On locking pliers the fingers pull on the moving handle with up to 300 N. Its bare sheet edges need a soft cover. The origin is the handle's front rivet, x runs to the handle's tip and y to its open side.

- Handle: a channel 10.7 mm wide outside, with its back at y = 15.3 and its tip at x = 151. The rims stand at y = 30.3 and fall to 19.3 at the tip.
- Each rim has a tooth 1.3 mm high, with its steep face forward, at x = 84.5.
- A rivet through (75, 23.5) has heads 5.2 mm across and 1.8 mm high.
- A release lever, 6.3 mm wide, swings in the channel. Its 12 mm finger pad lies above the rims from x = 126 to 151, and the cover ends its downward stroke.
- A toggle link, 6 mm thick, swings into the channel's open side as the pliers lock. Just above the rims it then reaches back to about x = 69.
- The cover is pushed on over the tip and must not pull off. No glue.
- Oil and rain; 200,000 a year.

The cover must wrap three sides, yet leave the fourth to the lever. It is moulded in TPE, 0.5 mm a side smaller than the handle, so it grips by stretch.

Stretch alone might creep under a pulling hand. A bridge therefore closes the open side from x = 71 to just ahead of the rim teeth. As the cover is pushed on, the bridge rides over the teeth and drops in front of their steep faces. Behind it a window leaves the lever free. Ahead of it a slot 7.5 mm wide lets the toggle link in.

The tip is closed, with about 5 mm of TPE over the sheet edge. The top surface near the tip lies low enough for the finger pad to go down, and then stops it. Grooves inside give the rivet heads room.

The cover is about 92 mm long and 17.4 mm wide, with side walls of nearly 4 mm. A collar 0.8 mm proud at the front keeps fingers from sliding toward the jaws.

CAD program (FreeCAD, mm):

```python
"""Moving grip."""

from math import cos, radians, sin, tan
import FreeCAD as App
import Part
from FreeCAD import Vector

SHEET = 2
JAW_T = 6.4
CHANNEL = JAW_T + 0.3
HANDLE_W, BACK_R = CHANNEL + 2 * SHEET, 5
PIN_HEAD = (5.2, 1.8)
BACK_Y, HANDLE_L, RIM_Y = 15.3, 151, 30.3
CATCH_X, CATCH_H = 84.5, 1.3  # a tooth on each rim, behind which the grip's bridge snaps
HANDLE_FORM = [(-25, -25, 6), (16, -25, 6), (11.5, -4, 1), (46, BACK_Y, 112), (175, BACK_Y, 6), (175, 55, 6), (-25, 55, 6)]
HANDLE_SIDE = [(-12, -1.2, 6.8), (-0.5, -10, 6.8), (8.5, -4, 1.5), (10.4, -0.6, 1), (13.3, -5.5), (60, 8), (HANDLE_L, 8),
               (HANDLE_L, 19.3, 2), (113, 22.5, 40), (88, RIM_Y + CATCH_H, 6), (CATCH_X, RIM_Y + CATCH_H, 0.5), (CATCH_X, RIM_Y, 0.5),
               (42, RIM_Y, 50), (16, 21.5, 80)]
LEVER_AT = (75, 23.5)
LEVER_W = CHANNEL - 0.4
GRIP_DRAFT = 3
GRIP_SQUEEZE = 0.5  # a side
MOVING_END_R = 2.8
MOVING_GRIP = [(62, 12.3, 33.2, 8.7, 7.9, 3), (74, 12.3, 33.2, 8.7, 7.9, 3), (86, 12.4, 33, 8.7, 7.9, 3), (97, 12.4, 30.6, 8.7, 7.8, 3),
               (109, 12.3, 26.3, 8.7, 7.6, 3), (121, 12.2, 24.2, 8.6, 7.2, 3), (132, 12.2, 23.4, 8.4, 6.8, 3), (143, 12.4, 22.6, 8.2, 6.1, 3),
               (153.5, 12.9, 21.4, 7.6, 4.7, 3)]
COLLAR_AT, COLLAR_L, COLLAR_H, COLLAR_TOP, COLLAR_LEAN = (63.8, 12), 2.8, 0.8, 32, 9
BRIDGE_X, LEVER_SLOT = 71, LEVER_W + 1.2  # the grip is closed on top from here to the handle's catch, and at its tip
LEVER_WINDOW = [(CATCH_X - 0.2, HANDLE_W / 2 - GRIP_SQUEEZE), (124, HANDLE_W / 2 - GRIP_SQUEEZE), (130, LEVER_SLOT / 2), (140, LEVER_SLOT / 2, 2)]


def polar(length, angle, origin=(0, 0)):
    return origin[0] + length * cos(radians(angle)), origin[1] + length * sin(radians(angle))


def outline(corners):
    """A wire of straight sides, each corner rounded by its radius."""
    points = [Vector(corner[0], corner[1], 0) for corner in corners]
    turns = []
    for i, corner in enumerate(corners):
        at = points[i]
        if len(corner) == 2:
            turns.append([at])
            continue
        radius = corner[2]
        back = (points[i - 1] - at).normalize()
        ahead = (points[(i + 1) % len(points)] - at).normalize()
        half = back.getAngle(ahead) / 2
        inward = (back + ahead).normalize()
        reach = radius / tan(half)
        turns.append([at + back * reach, at + inward * (radius / sin(half) - radius), at + ahead * reach])
    edges = []
    for last, turn in zip(turns, turns[1:] + turns[:1]):
        edges.append(Part.LineSegment(last[-1], turn[0]).toShape())
        if len(turn) == 3:
            edges.append(Part.Arc(*turn).toShape())
    return Part.Wire(edges)


def prism(corners, width=40):
    return Part.Face(outline(corners)).extrude(Vector(0, 0, width)).translated(Vector(0, 0, -width / 2))


def band(x0, x1, y0, y1, width=40):
    return Part.makeBox(x1 - x0, y1 - y0, width, Vector(x0, y0, -width / 2))


def plan_prism(half, y0, y1):
    """A cut-out seen from above, from x and half widths."""
    corners = [*half, *((x, -z, *r) for x, z, *r in half[::-1])]
    body = Part.Face(outline(corners)).extrude(Vector(0, 0, y1 - y0))
    return body.rotated(Vector(0, 0, 0), Vector(1, 0, 0), 90).translated(Vector(0, y1, 0))


def pillow(corners, width, radius, inset=0):
    """The outside of a pressed channel before it is trimmed, or with an inset its inside."""
    side = Part.Face(outline(corners))
    if inset:
        side = side.makeOffset2D(-inset)
    body = side.extrude(Vector(0, 0, width - 2 * inset)).translated(Vector(0, 0, inset - width / 2))
    if body.ShapeType == "Compound":
        body = body.Solids[0]
    rims = [edge for edge in body.Edges if abs(edge.tangentAt(edge.FirstParameter).z) < 0.5]
    return body.makeFillet(radius - inset, rims)


def grip_section(x, under, top, half, under_r, top_r, proud=0):
    lean = (half + proud) * sin(radians(GRIP_DRAFT))
    side = [(top + proud - lean, half + proud, top_r + proud), (under - proud + lean, half + proud, under_r + proud)]
    wire = outline([(top + proud, 0), *side, (under - proud, 0), *((y, -z, r) for y, z, r in side[::-1])])
    wire.Placement = App.Placement(Vector(x, 0, 0), App.Rotation(Vector(1, 1, 1), 120))  # x, y to y, z
    return wire


def loft(sections):
    return Part.makeLoft(sections, True, False, False, 8)


def grip_body(rows, proud=0):
    return loft([grip_section(*row, proud) for row in rows])


def grip_end(row, radius):
    """Rounds a grip off beyond its last row."""
    arc = [polar(radius, angle, (-radius, row[0])) for angle in range(0, 81, 20)]
    return loft([grip_section(x, *row[1:], proud) for proud, x in arc])


def at_front(shape):
    return shape.rotated(Vector(0, 0, 0), Vector(0, 0, 1), -COLLAR_LEAN).translated(Vector(*COLLAR_AT, 0))


def moving_grip_parts():
    """The moving grip's skin, and what is open in it: toward the jaws and toward the lever."""
    head = PIN_HEAD[0] / 2
    collar = grip_body(MOVING_GRIP, COLLAR_H).common(at_front(band(-2, COLLAR_L, -5, 25)))
    skin = grip_body(MOVING_GRIP).fuse(grip_end(MOVING_GRIP[-1], MOVING_END_R)).fuse(collar)
    room = (
        pillow(HANDLE_FORM, HANDLE_W, BACK_R, GRIP_SQUEEZE)
        .common(prism(HANDLE_SIDE))
        .common(band(40, 160, 0, RIM_Y))
        .fuse(at_front(band(-30, 0, -20, 40)))
        .fuse(band(60, BRIDGE_X, COLLAR_TOP, 40))
        .fuse(band(60, BRIDGE_X, RIM_Y - 2, 40, LEVER_SLOT))
        .fuse(band(60, LEVER_AT[0] + head, LEVER_AT[1] - head, LEVER_AT[1] + head, HANDLE_W + 2 * PIN_HEAD[1]))  # grooves for the rivet's heads
    )
    return skin, room, plan_prism(LEVER_WINDOW, BACK_Y + 2.7, 50)


skin, room, window = moving_grip_parts()
result = skin.cut(room.fuse(window).removeSplitter())
Part.show(result)
```
